Granules must run out of a drone's flat-floored hopper without leaving heaps in its corners. Design the insert that guides them. Coordinates in mm: x to the left, y rearward, z up, with the hopper's axis at x = y = 0.

The floor's top is at z = 208 and it is 3 mm thick. It has a 126 mm hole centred at y = −8. The spreader's 120 mm outlet is directly below. Two angles 20 mm high lie lengthways on the floor and stiffen it, from x = ±77 to ±97. Four screw ends stand 8 mm above it, 80 mm from the hole's axis.

At z = 334 to 342 the hopper's inner walls are at y = 137 behind and at x = ±164 where the sides are dented inward. Between the dents, from y = 44 to 86, and ahead of y = −56 the sides are at x = ±169. In front the wall is at about y = −135 in the middle, and from x = ±81 it slants back to (±169, −90). A foam ring there, 8 mm thick and in place about 8 mm wide or more, follows these walls and seals the gap between them and the insert. It is cut 2.6 mm wider than the gap.

The insert goes in and out through the filling mouth, which is 426 mm wide and 341 mm long, by hand, for washing. It may have to carry the whole 62 kg of granules. Slopes of less than 40° hold fertiliser back. We need 300 a year, so keep tooling cheap.

A thin shell of this size at 300 a year suits vacuum forming, which needs only one male tool. I form it in ASA, from 3.5 mm sheet that thins to about 2.1 mm.

At the bottom a spigot with a 120 mm bore and a 124.2 mm outside drops into the floor's 126 mm hole and centres the funnel. A round shoulder of 69 mm radius rests on the floor, so the granules' weight goes there and not into the foam.

From the shoulder the wall opens to a rim that follows the hopper 8 mm inside its walls, or 13 mm where the sides are not dented, with 25 mm corner radii. The rear corners are the farthest from the outlet: 126 mm of height over 128 mm of reach gives about 44°. Every other wall is steeper. Only the shoulder's inside, a ring 7 mm wide, and the tops of rim and foam are flat; together they keep back less than 0.1 litre.

The top 8 mm is a nearly upright collar, to which the foam is bonded. It flares 0.7 mm, so that the part releases from its tool. Nothing is screwed, and the funnel lifts straight out.

CAD program (FreeCAD, mm):

```python
"""Hopper funnel."""

import FreeCAD as App
import Part
from FreeCAD import Vector
import math

HOPPER_WALL = 3
HOPPER_FLOOR = 205
OUTLET_D = 120
FUNNEL_TOP = 342
FUNNEL_WALL = 2.1
FUNNEL_SHOULDER = 69
FOAM_T = 8
FUNNEL_RIM, FUNNEL_R, FUNNEL_FLARE = [(79, -127), (156, -88), (156, 129)], 25, 0.7
SPREADER_Y = -8


def mirrored(half):
    return half + [(-x, y) for x, y in reversed(half)]


def outline(points, z, r):
    """A wire through the points at height z, its corners rounded by r."""
    points = [Vector(p[0], p[1], z) for p in points]
    corners = []
    for before, at, after in zip(points[-1:] + points[:-1], points, points[1:] + points[:1]):
        a, b = (before - at).normalize(), (after - at).normalize()
        half = a.getAngle(b) / 2
        reach = r / math.tan(half)
        middle = at + (a + b).normalize() * (r / math.sin(half) - r)
        corners.append((at + a * reach, middle, at + b * reach))
    edges = []
    for corner, following in zip(corners, corners[1:] + corners[:1]):
        edges.append(Part.Arc(*corner).toShape())
        edges.append(Part.LineSegment(corner[2], following[0]).toShape())
    return Part.Wire(edges)


def inset(points, by):
    """The polygon with its sides moved inward."""
    points, moved = [Vector(x, y, 0) for x, y in points], []
    for before, p, after in zip(points[-1:] + points[:-1], points, points[1:] + points[:1]):
        a, b = (p - before).normalize(), (after - p).normalize()
        shift = (b - a) * (by / a.cross(b).z)
        moved.append((p.x + shift.x, p.y + shift.y))
    return moved


FLOOR_TOP, FOAM_Z = HOPPER_FLOOR + HOPPER_WALL, FUNNEL_TOP - FOAM_T


def funnel_rim(z, by):
    return outline(inset(mirrored(FUNNEL_RIM), by), z, FUNNEL_R - by)


def funnel_form(wall=0):
    """The funnel's outside: spigot, shoulder, cone and collar. With wall, the room in it."""
    knee = funnel_rim(FOAM_Z + 0.3 * wall, wall)
    centre = Vector(0, SPREADER_Y, FLOOR_TOP + wall)
    spigot = OUTLET_D + 2 * (FUNNEL_WALL - wall)

    def under(p):
        return centre + Vector(p.x, p.y - SPREADER_Y, 0).normalize() * (FUNNEL_SHOULDER - 0.55 * wall)

    arcs = []
    for edge in knee.Edges:
        first, last = edge.ParameterRange
        ends = [under(edge.valueAt(t)) for t in (first, (first + last) / 2, last)]
        arcs.append(Part.Arc(*ends).toShape())
    cone = Part.makeLoft([Part.Wire(arcs), knee], True, True)
    bottom = [e for e in cone.Edges if e.CenterOfMass.z < centre.z + 0.01]
    cone = cone.makeFillet(FUNNEL_WALL + 1 - wall, bottom)

    collar = Part.makeLoft([knee, funnel_rim(FUNNEL_TOP, wall - FUNNEL_FLARE)], True, True)
    outlet = Part.makeCone(spigot / 2, spigot / 2 + 0.2, centre.z - HOPPER_FLOOR,
                           Vector(0, SPREADER_Y, HOPPER_FLOOR))
    return cone.fuse(collar).fuse(outlet).removeSplitter()


funnel = funnel_form().cut(funnel_form(FUNNEL_WALL))

result = funnel
Part.show(result)
```
